All the acid or ultrapure water in a 1 in shut-off valve passes through this part, at 0.55 MPa cold and 0.32 MPa at 82 °C; it may shed no metal and must drain to its outlet. From the crossing of port and valve axes, each port ends at 77.5 mm in a flare nose 29.5 mm across and 13.5 mm long, behind which runs a 1 7/16-12 UN thread; a PTFE plug 26.6 mm across lands at 17 mm height with 850 N and lifts 6 mm, and its rim, 3 mm thick, is pressed down at 25 mm height, with a tongue 2.9 mm long between 53.2 and 57.4 mm diameter. The foot is at −24 mm, the actuator sits at 30.5 mm, four M6 screws pass through on a 55 mm square and clamp with 2,320 N, and side walls with 39.4 mm wide saddles, open upwards, stand round the ports; aprons 51 mm wide hang from the actuator in front and behind, 34 mm from the valve axis and 31.5 mm at their middle rib; 5,000 a year.

PFA resists the acids, stays clean and can be injection moulded, so passages, noses and threads come from one tool with a slide for each port. The top, groove and seat are then cut in one set-up, since their heights set both seals.

The seat has a 22.2 mm bore and a 2 mm land: 850 N on 152 mm² is 5.6 MPa. Round it lies a ring chamber whose floor falls 12 mm towards the outlet. With the foot level, the inlet's side would not drain there: the seat stands 17 mm above the port axis, so what lies below it could leave only through the inlet, and a drain hole past the seat would leak when the valve is shut. So the valve is mounted with its foot against a wall and its inlet straight above its outlet. Once the plug lifts, the inlet empties through the seat's bore, which widens towards the plug, and the ring chamber empties into the outlet. From the outlet's bore to the rim the chamber's wall leans the wrong way, by 13.7 × tan 0.7° = 0.17 mm; that holds back about 4 mm³, less than a drop. A valve that has to be mounted level needs a drain in its inlet line before it carries acid. Below the groove the chamber's wall is about 3.9 mm thick: 0.55 × 24.9 / 3.9 = 3.5 MPa of hoop stress.

The tongue's groove is 3 mm deep, and a bead 0.25 mm high beside it sinks into the rim as a second seal. Each screw runs through a full-height post, so the clamp load goes straight to the foot. Pockets underneath keep the floor near 3.3 mm, and a cross of 2.5 mm ribs props the seat. Collars at the ports fill the saddles.

CAD program (CadQuery, mm):

```python
"""Body."""

from math import radians, tan
import cadquery as cq

DRAFT, CORE_DRAFT = 0.5, 0.7
WALL = 3.3
DECK = 4
RIB = 2.5
WIDTH = 72
FOOT_H, PORT_Z, CYLINDER_Z = 13, 37, 67.5
APRON_W, CHEEK_X = 51, 29.3
TIE_PITCH = 55
TIE_HOLE_R = 3.4
THREAD_D, THREAD_PITCH = 36.51, 2.117  # 1 7/16-12 UN
THREAD_ROOT_R, THREAD_FLAT, THREAD_TURNS, THREAD_RELIEF = 16.8, 0.25, 13, 1.2
COLLAR_R, COLLAR_X, THREAD_X = 19.5, 37.5, 64
NOSE_R, NOSE_X, PORT_R = 14.75, 77.5, 11.8  # takes flared tube 25.4 x 22.2; the bore tapers to the tube's
POT_R, BRIM_R, BRIM_H, POST_R = 29, 30.3, 19, 5.4
NECK_R, TUNNEL_R, SHUT_OFF = 14.6, 13.9, 1
CHAMBER_R, GROOVE_R, RIM_R = 25.2, 26.6, 28.7
SEAT_R, SEAT_LAND, RISER_R = 11.1, 2, 15  # the seat has the tube's bore
SEAT_H, LEDGE_H = 17, 25  # mounted with the inlet above the outlet, the inlet drains through the seat
FLOOR_HIGH, FLOOR_LOW, RAMP_X = 1.5, -10.6, (-6, 12)
BODY_FOOT, BODY_TOP = FOOT_H - PORT_Z, CYLINDER_Z - PORT_Z
PORT_BORES = (-NOSE_X, 0), (NOSE_X, RISER_R + 1)
RIM_SQUEEZE = 0.25
SEAL_W = 0.6
GROOVE_H = 3
TIES = cq.Workplane("XY").rarray(TIE_PITCH, TIE_PITCH, 2, 2)


def lean(height):
    """How far a core's wall leans over a height."""
    return height * tan(radians(CORE_DRAFT))


def profile(*points):
    """A closed section; a third number rounds that corner."""
    corners = [point[:2] for point in points]
    shape = cq.Sketch().polygon([*corners, corners[0]])
    for u, v, radius in (point for point in points if len(point) == 3):
        shape = shape.reset().vertices(cq.selectors.NearestToPointSelector((u, v, 0))).fillet(radius)
    return shape.reset()


def turned(section, axis=(0, 1)):
    """A section in XZ, revolved about Z, or about X with axis (1, 0)."""
    return cq.Workplane("XZ").placeSketch(section).revolve(360, (0, 0), axis)


def slab(section, reach, plane="XZ"):
    """A section extruded by its reach to both sides of a plane."""
    return cq.Workplane(plane).workplane(offset=-reach).placeSketch(section).extrude(2 * reach)


def seal_bead(ledge, outer=GROOVE_R):
    """The bead that seals under the diaphragm's rim, from outside in"""
    return (outer, ledge + RIM_SQUEEZE), (GROOVE_R - SEAL_W, ledge + RIM_SQUEEZE), (GROOVE_R - SEAL_W, ledge)


def under_floor(drop):
    """The inlet's tube and all that lies under the chamber's floor, which drains to the outlet"""
    high, low = FLOOR_HIGH - drop, FLOOR_LOW - drop
    floor = slab(profile((-RIM_R, high), (RAMP_X[0], high, 5), (RAMP_X[1], low, 5), (RIM_R, low), (RIM_R, -PORT_Z), (-RIM_R, -PORT_Z)), RIM_R)
    tunnel = turned(profile((0, 0), (0, TUNNEL_R), (-RIM_R, TUNNEL_R), (-RIM_R, 0)), (1, 0))
    return floor.cut(tunnel) if drop else floor.union(tunnel)


def wet_chamber():
    """The groove and bead that seal the rim, the ring chamber, and the bore that rises through the seat"""
    bottom, groove = FLOOR_LOW - 0.8, LEDGE_H - GROOVE_H
    chamber = turned(profile((0, BODY_TOP), (RIM_R + 0.3, BODY_TOP), (RIM_R, BODY_TOP - 0.5), (RIM_R, groove), (GROOVE_R, groove),
                             *seal_bead(LEDGE_H), (CHAMBER_R, LEDGE_H), (CHAMBER_R - lean(LEDGE_H - bottom), bottom), (RISER_R, bottom),
                             (RISER_R - lean(SEAT_H - bottom), SEAT_H - 2), (SEAT_R + SEAT_LAND, SEAT_H), (0, SEAT_H)))
    bore = turned(profile((0, SEAT_H), (SEAT_R, SEAT_H), (SEAT_R - lean(SEAT_H - bottom), bottom, 5), (0, bottom)))
    return chamber.cut(under_floor(0)).union(bore)


def body_pockets():
    """Four pockets under the body; the cross of ribs between them props the seat"""
    bottom = FLOOR_LOW - 4
    pockets = turned(profile((0, BODY_FOOT), (CHAMBER_R, BODY_FOOT), (CHAMBER_R + lean(BODY_FOOT), 0),
                             (RISER_R - lean(bottom), 0), (RISER_R, bottom, 8), (0, bottom)))
    pockets = pockets.intersect(under_floor(WALL))
    root = RIB / 2 - lean(BODY_FOOT)
    rib = profile((-RIB / 2, BODY_FOOT), (RIB / 2, BODY_FOOT), (root, 0), (-root, 0))
    for plane in ("XZ", "YZ"):
        pockets = pockets.cut(slab(rib, RIM_R, plane))
    return pockets


def post(r, taper):
    """A round as high as the body, drafted both ways from the brim."""
    low, high = (r - tan(radians(taper)) * abs(z - BRIM_H) for z in (BODY_FOOT, BODY_TOP))
    return turned(profile((0, BODY_FOOT), (low, BODY_FOOT), (r, BRIM_H), (high, BODY_TOP), (0, BODY_TOP)))


def over_port(r):
    """The section between a port's axis and the brim."""
    return profile((-r, 0), (r, 0), (r + SHUT_OFF, BRIM_H), (-r - SHUT_OFF, BRIM_H))


def flare_end():
    """Nose and 1 7/16-12 UN thread of a port, along Z from the seat's axis."""
    crest, start = THREAD_D / 2, COLLAR_X + THREAD_RELIEF
    mouth = THREAD_FLAT / 2 + (crest + 0.1 - THREAD_ROOT_R) * tan(radians(30))
    end = turned(profile((0, start), (crest - 2, start), (crest, start + 1.2), (crest, THREAD_X - 2), (crest - 2, THREAD_X), (0, THREAD_X)))
    turn = cq.Workplane(obj=cq.Wire.makeHelix(THREAD_PITCH, THREAD_PITCH, THREAD_ROOT_R))
    section = profile((THREAD_ROOT_R, THREAD_FLAT / 2), (crest + 0.1, mouth), (crest + 0.1, -mouth), (THREAD_ROOT_R, -THREAD_FLAT / 2))
    groove = cq.Workplane("XZ").placeSketch(section).sweep(turn, isFrenet=True).val()
    grooves = (
        cq.Workplane("XY")
        .pushPoints([(0, 0, start + n * THREAD_PITCH) for n in range(-1, THREAD_TURNS)])
        .eachpoint(lambda loc: groove.moved(loc))
    )
    nose = turned(profile((0, COLLAR_X - 1), (crest - 2.3, COLLAR_X - 1), (crest - 2.3, THREAD_X - 1), (NOSE_R, THREAD_X),
                          (NOSE_R - lean(NOSE_X - THREAD_X), NOSE_X, 2.5), (0, NOSE_X)))
    return end.cut(grooves).union(nose)


below, above = BRIM_H - BODY_FOOT, BODY_TOP - BRIM_H

# Pot, thinned under its brim except over the ports
body = turned(profile((0, BODY_FOOT), (BRIM_R + lean(below), BODY_FOOT), (BRIM_R - lean(above), BODY_TOP), (0, BODY_TOP)))
thinning = turned(profile((POT_R - lean(below), BODY_FOOT), (WIDTH / 2, BODY_FOOT), (WIDTH / 2, BRIM_H), (POT_R, BRIM_H)))
body = body.cut(thinning.cut(slab(over_port(NECK_R + 0.3), WIDTH, "YZ")))

# Port collars, which fill the saddles
round_r = COLLAR_R - 0.05
around = (
    cq.Workplane("YZ", origin=(-COLLAR_X, 0, 0))
    .moveTo(-WIDTH / 2, 0)
    .lineTo(-round_r, 0)
    .threePointArc((0, -round_r), (round_r, 0))
    .lineTo(WIDTH / 2, 0)
    .lineTo(WIDTH / 2, -BODY_TOP)
    .lineTo(-WIDTH / 2, -BODY_TOP)
    .close()
    .extrude(2 * COLLAR_X)
)
for height in (BODY_TOP, -BODY_TOP):
    collars = (
        cq.Workplane("XY")
        .rarray(2 * COLLAR_X - DECK, 1, 2, 1)
        .rect(DECK, 2 * COLLAR_R)
        .extrude(height, taper=DRAFT)
    )
    body = body.union(collars.cut(around))

# Corner posts on webs; their ribs show between side wall and apron
for height in (above, -below):
    webs = (
        cq.Workplane("XY", origin=(0, 0, BRIM_H))
        .polarArray(GROOVE_R + 9 / 2, 45, 360, 4)
        .rect(9, WALL)
        .extrude(height, taper=DRAFT)
    )
    ribs = (
        cq.Workplane("XY", origin=(0, 0, BRIM_H))
        .rarray(APRON_W / 2 + CHEEK_X + 0.2, WIDTH - 7, 2, 2)
        .rect(CHEEK_X - APRON_W / 2, 6)
        .extrude(height, taper=DRAFT)
    )
    body = body.union(webs).union(ribs)
corner_post = post(POST_R, DRAFT).val()
body = body.union(TIES.eachpoint(lambda loc: corner_post.moved(loc)))

# Necks and flare ends
body = body.union(cq.Workplane("XY").cylinder(2 * (COLLAR_X - 1), NECK_R).rotate((0, 0, 0), (0, 1, 0), 90))
body = body.cut(body_pockets()).cut(wet_chamber())
flare = flare_end()
for angle in (90, -90):
    body = body.union(flare.rotate((0, 0, 0), (0, 1, 0), angle))

# The inlet ends under the seat, the outlet in the ring chamber
for mouth, end in PORT_BORES:
    body = body.cut(turned(profile((mouth, 0), (mouth, PORT_R), (end, PORT_R - (NOSE_X - end) * tan(radians(DRAFT))), (end, 0)), (1, 0)))
tie_hole = post(TIE_HOLE_R, -DRAFT).val()
body = body.cut(TIES.eachpoint(lambda loc: tie_hole.moved(loc)))

result = body
```
